At the front of each rubber track on a crawler, a free-running wheel turns the track round and takes up to 66 kN from it. The track's inner face must bend at 147 mm radius, and its two rows of guide horns, 26 mm high, leave a gap that narrows from 32 mm at their tips to 28 mm at their roots, with the tips reaching 36 mm from the middle plane. From that plane, flanged bushes of 46 mm outside diameter and 25 mm length, with flanges of 58 x 3 mm, end at ±32.25 mm; face seals outside them need housings of 68 mm diameter and 10 mm depth, and fixed collars begin at ±44.5 mm. The wheel runs in mud with oil in its hub; 240 a year.

The track can be carried on its inner face and on its horns at once. A central rim of 147 mm radius runs in the gap, 16 mm wide at the crest and 26 mm at its root. Shoulders of 121 mm radius, 26 mm lower, support the horn tips out to 34.5 mm, where the edge's chamfer begins.

Turned from solid, most of a 294 mm blank would become chips, so the wheel is sand cast in 42CrMo4. A 12 mm web joins rim and hub, with 4 degrees of draft and 8 mm fillets in the dishes. The hub is 84.5 mm wide and clears the collars by 2.25 mm.

The rim is induction hardened against grit. Both bush seats are ground in one holding after that. The bushes see 66,000 / (2 x 25 x 40) = 33 MPa on a 40 mm shaft. A recess of 60 mm diameter between them holds oil.

CAD program (FreeCAD, mm):

```python
"""Idler wheel."""

from math import cos, radians, sin, tan

import FreeCAD as App
import Part
from FreeCAD import Vector

SEAT = 19
HORN_H = 26
IDLER_PITCH_R = 166
IDLER_R = IDLER_PITCH_R - SEAT
ARM_U = 65
BUSH_BORE = 40
BUSH_D = 46
BUSH_FLANGE_D = 58
BUSH_FLANGE_T = 3
THRUST_L = 22
END_FLOAT = 0.25
SEAL_HOUSING_D = 68
SEAL_DEPTH = 10
COLLAR_L = 20
SHIM_T = 0.5
COLLAR_LAND = COLLAR_L - SEAL_DEPTH  # the fixed collar's length outboard of the shaft's shoulder
IDLER_SHOULDER = ARM_U - SHIM_T - COLLAR_LAND
IDLER_HALF = IDLER_SHOULDER - THRUST_L - END_FLOAT + SEAL_DEPTH
IDLER_OIL_ROOM = (-6, 12, 60)
IDLER_SHOULDER_R, IDLER_RIM_HALF, IDLER_RIM_IN_R, IDLER_WEB_HALF, IDLER_HUB_R, IDLER_DRAFT, IDLER_FILLET = IDLER_R - HORN_H, 36, 108, 6, 41, 4, 8
IDLER_RIM = [(IDLER_R, 0), (IDLER_R, 8), (IDLER_R - 2, 10), (IDLER_SHOULDER_R, 13), (IDLER_SHOULDER_R, IDLER_RIM_HALF - 1.5), (IDLER_SHOULDER_R - 1.5, IDLER_RIM_HALF)]


def outline(points):
    corners = [Vector(r, 0, z) for r, z in points]
    return Part.Face(Part.makePolygon(corners + corners[:1]))


def half_section(outside, inside):
    """Between an outer and an inner outline, both with z rising."""
    return outline([*outside, *inside[::-1]])


def both_ways(half):
    return [(r, -z) for r, z in half[::-1] if z] + [(r, z) for r, z in half if z]


def groove_section(groove, open_to):
    z, width, d = groove
    return outline([(d / 2, z), (open_to / 2, z), (open_to / 2, z + width), (d / 2, z + width)])


def wheel_bore(half):
    """For a bush, its flange and a seal."""
    floor, flange_r = half - SEAL_DEPTH, BUSH_FLANGE_D / 2 + 0.5
    return [(BUSH_D / 2, floor - BUSH_FLANGE_T - 0.5), (BUSH_D / 2 + 0.5, floor - BUSH_FLANGE_T), (flange_r, floor - BUSH_FLANGE_T), (flange_r, floor),
            (SEAL_HOUSING_D / 2, floor), (SEAL_HOUSING_D / 2, half - 1), (SEAL_HOUSING_D / 2 + 0.6, half)]


def dish_corner(r, side):
    """Points on the fillet at the dish's floor, from the wall to the floor; side is +1 at the hub, -1 at the rim."""
    setback = IDLER_FILLET * tan(radians((90 - IDLER_DRAFT) / 2))
    angles = [radians(a) for a in (IDLER_DRAFT, (90 + IDLER_DRAFT) / 2, 90)]
    return [Vector(r + side * (setback - IDLER_FILLET * cos(a)), 0, IDLER_WEB_HALF + IDLER_FILLET * (1 - sin(a))) for a in angles]


def idler_dish():
    """The cast hollow between hub and rim, on one side of the web."""
    lean, top = tan(radians(IDLER_DRAFT)), IDLER_HALF + 10
    inner, outer = IDLER_HUB_R + (IDLER_HALF - IDLER_WEB_HALF) * lean, IDLER_RIM_IN_R - (IDLER_RIM_HALF - IDLER_WEB_HALF) * lean
    hub, rim = dish_corner(inner, 1), dish_corner(outer, -1)
    top_outer = Vector(outer + (top - IDLER_WEB_HALF) * lean, 0, top)
    top_inner = Vector(inner - (top - IDLER_WEB_HALF) * lean, 0, top)
    return Part.Face(Part.Wire([
        Part.Arc(*hub).toShape(),
        Part.LineSegment(hub[2], rim[2]).toShape(),
        Part.Arc(*rim[::-1]).toShape(),
        Part.LineSegment(rim[0], top_outer).toShape(),
        Part.LineSegment(top_outer, top_inner).toShape(),
        Part.LineSegment(top_inner, hub[0]).toShape(),
    ]))


def turned(section):
    return section.revolve(Vector(0, 0, 0), Vector(0, 0, 1), 360)


step = (IDLER_HUB_R + IDLER_RIM_IN_R) / 2
wheel = turned(half_section(both_ways(IDLER_RIM + [(step, IDLER_RIM_HALF), (step, IDLER_HALF)]), both_ways(wheel_bore(IDLER_HALF))))
dish = turned(idler_dish())
for hollow in (dish, dish.mirror(Vector(0, 0, 0), Vector(0, 0, 1)), turned(groove_section(IDLER_OIL_ROOM, BUSH_BORE))):
    wheel = wheel.cut(hollow)

result = wheel
Part.show(result)
```
